A hand screw beside a tailstock's quill has to push and pull it, and this piece joins the two, 300 a year. The quill ends in a 25 mm shoulder with a spigot 16 mm across and 12 mm long; the screw's axis lies 22 mm below and parallel, with a journal 11.92 mm across and 12.2 mm long between a 17 mm collar in front and a knob's foot behind. It carries 800 N of thrust, must stay fixed to the quill but let the screw turn, and lives among chips and oil.

The thrust arrives 22 mm off the quill's axis, so the link has to resist bending as well as push. A flat plate with two parallel holes does that, and it mills easily from C45 bar with both holes reamed in one set-up to keep them parallel.

The plate is 12 mm thick, which leaves the screw 0.2 mm of end play between collar and knob. It is 26 mm wide with round ends, covering the quill's shoulder. The weakest section runs through the 16 mm hole, where two 5 mm webs are also crossed by the 4 mm pin hole. There 800 N × 22 mm over 231 mm³ gives about 76 N/mm², low for C45.

The pin hole runs across the width at mid-thickness and fixes the plate to the spigot. Forward thrust goes into the shoulder through the plate's face, but its line runs 9.5 mm outside the shoulder's edge. The plate therefore tries to tip, and the pin holds it with up to 800 N × 9.5 / 12.5, about 610 N, which is little for a 4 mm steel pin in double shear. The edges have 0.5 mm chamfers, and the rim is painted. Both faces and the bores stay bare, because paint on the faces would use up the screw's end play.

The model, in FreeCAD:

```python
"""Yoke, laid flat: the origin is on the quill's axis at its shoulder, +X runs down to the screw and +Z back towards the knob."""

import FreeCAD as App
import Part
from FreeCAD import Vector

EDGE = 0.5
PIN = 4
SPIGOT, YOKE_T, YOKE_W, FEED_DROP = 16, 12, 26, 22
FEED_JOURNAL = 12

r = YOKE_W / 2
outline = Part.Wire([
    Part.LineSegment(Vector(0, -r, 0), Vector(FEED_DROP, -r, 0)).toShape(),
    Part.Arc(Vector(FEED_DROP, -r, 0), Vector(FEED_DROP + r, 0, 0), Vector(FEED_DROP, r, 0)).toShape(),
    Part.LineSegment(Vector(FEED_DROP, r, 0), Vector(0, r, 0)).toShape(),
    Part.Arc(Vector(0, r, 0), Vector(-r, 0, 0), Vector(0, -r, 0)).toShape(),
])
yoke = Part.Face(outline).extrude(Vector(0, 0, YOKE_T))
yoke = yoke.cut(Part.makeCylinder(SPIGOT / 2, YOKE_T + 2, Vector(0, 0, -1)))
yoke = yoke.cut(Part.makeCylinder(FEED_JOURNAL / 2, YOKE_T + 2, Vector(FEED_DROP, 0, -1)))

# all edges of the top and bottom faces
rims = [e for e in yoke.Edges if e.BoundBox.ZLength < 0.01]
yoke = yoke.makeChamfer(EDGE, rims)

# cross pin through the spigot bore
yoke = yoke.cut(Part.makeCylinder(PIN / 2, YOKE_W + 2, Vector(0, -r - 1, YOKE_T / 2), Vector(0, 1, 0)))

result = yoke
Part.show(result)
```
